Design the pressure cylinder for a jack's ram. Lengths run from its rear end.

At the rear it screws 25 mm deep into an iron base with an M52 × 1.5 thread, and its end face must press on a 45 × 1.5 mm O-ring. At the front a nut with the same thread engages from 93.9 to 103.9 mm; the nut's floor is at 106.9 mm. The piston is 44.9 mm in diameter with a 92 mm stroke, and at full stroke its seal reaches 101.9 mm. Oil in front of the piston must escape past the front end into a relief in the nut. A reservoir tube of 67.6 mm bore surrounds the cylinder.

Pressure reaches 83 MPa. At the end of the stroke the piston pushes on the front nut with 132 kN. The cylinder must be tightened firmly into the base before the nut goes on. 50,000 a year.

With a 45 mm bore and 55 mm outside, 83 MPa gives 419 MPa of hoop stress in the plain wall. At the bare thread roots beside the front nut it is about 770 MPa, and the end stop adds 342 MPa along the axis. That calls for 42CrMo4, turned from drawn tube, hardened, then honed.

The length is 106.35 mm, which stops 0.5 mm short of the nut's floor, so the nut cannot bottom on the cylinder. The rear thread is 27 mm long and the front one 14.

Four notches, 8 mm wide and 2.5 mm deep, are milled across the front end. They take the spanner that tightens the cylinder, and afterwards let the oil out. They begin at 103.85 mm, 2 mm beyond the seal's reach. The piston goes in from the rear, where a small taper leads the seal in, so the seal never crosses a notch.

The part in OpenSCAD (millimetres):

```openscad
// Cylinder.

$fn = 96;
eps = 0.01;

BORE = 45;
STROKE = 92;
CYLINDER_D = 55;
CYLINDER_THREAD = 52;
CYLINDER_THREADS = [27, 14];
CYLINDER_NOTCH = [8, 2.5];  // four notches take the claw spanner, and let the oil round the rod in and out
FLOOR = 49;
SEAT_DEPTH = 1.15;
PISTON_L = 16;
NUT_DEPTH = 6.5;
NUT_X = FLOOR + PISTON_L + STROKE - NUT_DEPTH;  // the piston stops on the nut, and the overload valve opens
CYLINDER_X = FLOOR + SEAT_DEPTH;
CYLINDER_L = NUT_X + NUT_DEPTH - 0.5 - CYLINDER_X;

function cylinder_end(end, way, length) = [
    [CYLINDER_THREAD / 2 - 1, end],
    [CYLINDER_THREAD / 2, end + way],
    [CYLINDER_THREAD / 2, end + way * (length + 2.5)],
    [CYLINDER_D / 2, end + way * (length + 4)]
];

function reverse(points) = [for (i = [len(points) - 1 : -1 : 0]) points[i]];

CYLINDER_MOUTH = [[BORE / 2 + 0.3, 0], [BORE / 2, 1]];  // the piston goes in at this end, heel first, and its cup never passes the notches

notch_width = CYLINDER_NOTCH[0];
notch_depth = CYLINDER_NOTCH[1];

module notch() {
    translate([-CYLINDER_D, -notch_width / 2, CYLINDER_L - notch_depth])
        cube([2 * CYLINDER_D, notch_width, notch_depth + eps]);
}

difference() {
    rotate_extrude()
        polygon(concat(
            reverse(CYLINDER_MOUTH),
            cylinder_end(0, 1, CYLINDER_THREADS[0]),
            reverse(cylinder_end(CYLINDER_L, -1, CYLINDER_THREADS[1])),
            [[BORE / 2, CYLINDER_L]]
        ));

    for (angle = [0, 90])
        rotate([0, 0, angle])
            notch();
}
```
